- Fixed liner in a blower's end plate: piston rings on the turning shaft seal against it, and the bearing outside it stands on it.
- Datum: z = 0 on the shoulder of the plate's 129.96 mm bore; the shoulder reaches in to 109 mm.
- The bearing's 130 mm outer ring starts at z = 34 and can push inward with 1.1 kN, plus its clamping force.
- Three rings of 80 mm nominal diameter work between z = 2 and 23. They enter from the z = 0 side.
- A slinger disc, 104 × 3 mm, turns with the shaft from z = 25.5.
- Air that passes the first two rings must leave through an 8 mm hole in the plate, which meets the bore at the bottom, at z = 15.
- Oil on the bearing side, air up to 150 °C on the other.
- Yearly need: 1,200.

The rings press on this bore for years, so I want a material that wears well against iron rings. Cast iron does, and it comes as continuously cast hollow bar, ready to turn.

The outside is 130.05 mm, a 0.09 mm press in the plate, with a 1 mm lead at the front. The length is 34 mm, so the insert fills the space from shoulder to bearing and passes the thrust straight on.

The bore is 80 mm up to z = 25, with a small chamfer that closes the rings as they slide in. Beyond that a 114 mm recess gives the slinger 5 mm all round and leaves a rim 8 mm wide for the bearing to stand on.

A 5 mm cross hole at z = 15 lets the leaking air out into a groove 6 mm wide and 3 mm deep round the outside. The groove leads to the plate's vent even if the insert is pressed in slightly turned.

The part in FreeCAD (millimetres):

```python
"""Seal insert."""

import FreeCAD as App
import Part
from FreeCAD import Vector

SEAT_D = 130
INSERT_Z = 17
BEARING_Z = 51
VENT_Z = 32
INSERT_D = SEAT_D + 0.05
RING_D = 80
INSERT_L, RECESS_D, RECESS_L, INSERT_GROOVE, INSERT_VENT = BEARING_Z - INSERT_Z, 114, 9, 6, 5


def turned(*profile):
    """A ring or shaft from its (diameter, z) corners."""
    points = [Vector(d / 2, 0, z) for d, z in profile]
    face = Part.Face(Part.makePolygon(points + points[:1]))
    return face.revolve(Vector(0, 0, 0), Vector(0, 0, 1), 360)


def ring(bore, outside, length):
    return Part.makeCylinder(outside / 2, length).cut(Part.makeCylinder(bore / 2, length))


floor, vent = INSERT_L - RECESS_L, VENT_Z - INSERT_Z
seal_insert = turned(
    (RING_D + 2, 0),
    (INSERT_D - 2, 0),
    (INSERT_D, 1),
    (INSERT_D, INSERT_L),
    (RECESS_D, INSERT_L),
    (RECESS_D, floor),
    (RING_D, floor),
    (RING_D, 1.7),
)
seal_insert = seal_insert.cut(
    ring(SEAT_D - INSERT_GROOVE, SEAT_D + 2, INSERT_GROOVE).translated(Vector(0, 0, vent - INSERT_GROOVE / 2))
)
seal_insert = seal_insert.cut(
    Part.makeCylinder(INSERT_VENT / 2, SEAT_D, Vector(0, 0, vent), Vector(0, -1, 0))
)

result = seal_insert
Part.show(result)
```
